- Passes a wheel rocker's load into a vehicle frame; the rocker's fork is screwed up against it from below.
- Datum: x = 0 above the rocker's pin, forward positive; y = 0 at the fork's middle, outboard positive; heights from the floor. Underside at 160 mm.
- Ahead: a 6 mm cross plate, its near face at x 57, with an arch 166.4 wide and 172 high.
- Behind: a 6 mm rib, its near face at x -57, with an arch 32 wide and 172 high, centred at y -12.5. The rocker's arm passes through it and must be stopped at 160 mm.
- The fork has four M10 screws on a 30 x 136 pattern, and two tabs, 30 x 10, that stand 5 mm proud at y ±40.
- Up to 6.7 kN upward from the pin.
- 200 a year, half for each side of the vehicle.

The load comes up between two frame plates 114 mm apart, so the pad is a short, wide beam. At 6.7 kN its middle sees 6.7 x 114 / 4 = 191 N m. In 12 mm S235, with both tab slots taken out, 161 mm of width remains and the stress is 49 N/mm².

Laser cutting gives it a tongue 166 mm wide that fills the front arch, with an 8 mm shoulder on each side that butts against the cross plate. At the back a 31.6 mm lug enters the rib's arch. The lug closes the arch down to 160 mm, and so becomes the arm's stop without another piece.

Two slots take the fork's tabs, which locate it while four M10 threads in the pad only hold it up. The part is flat and the threads go right through, so turning it over makes the other hand.

The model, in build123d:

```python
"""Fork pad, drawn for the vehicle's left side. z = 0 is its underside, 160 mm above the floor."""

from build123d import *

PLATE_T = 6
TAB = 30
SLOT_PLAY = 0.4
RIB_X = 337
ARM_Y, ARM_T, PIVOT_X = 345, 15, -280
ARM_MID = ARM_Y + ARM_T / 2
CHEEK_T = 10
CHEEK_Y = (320, 400)
FORK_Y = (sum(CHEEK_Y) + CHEEK_T) / 2
FORK_W = 162
FORK_T = 12
FORK_HOLES = (30, 136)
FORK_PAD_W, FORK_PAD_EAR = FORK_W + 4, 8
ARCH_W = 32
QUARTERS = [(1, 1), (-1, 1), (-1, -1), (1, -1)]


def grid(along, across):
    return [(sx * along / 2, sy * across / 2) for sx, sy in QUARTERS]


def holes(points, diameter):
    """Round holes in the open sketch."""
    with Locations(*points):
        Circle(diameter / 2, mode=Mode.SUBTRACT)


def slots(points, width, height):
    """Slots or notches for tabs of that size, in the open sketch."""
    with Locations(*points):
        Rectangle(width + SLOT_PLAY, height + SLOT_PLAY, mode=Mode.SUBTRACT)


CHEEK_SLOTS = [(0, y + CHEEK_T / 2 - FORK_Y) for y in CHEEK_Y]

reach = RIB_X + PIVOT_X
with BuildPart() as pad:
    with BuildSketch():
        Rectangle(2 * reach, FORK_PAD_W + 2 * FORK_PAD_EAR)
        with Locations((reach, 0)):
            Rectangle(2 * PLATE_T, FORK_PAD_W)
        with Locations((-reach, ARM_MID - FORK_Y)):
            Rectangle(2 * PLATE_T, ARCH_W - SLOT_PLAY)
        slots(CHEEK_SLOTS, TAB, CHEEK_T)
        holes(grid(*FORK_HOLES), 10)
    extrude(amount=FORK_T)

result = pad.part
```
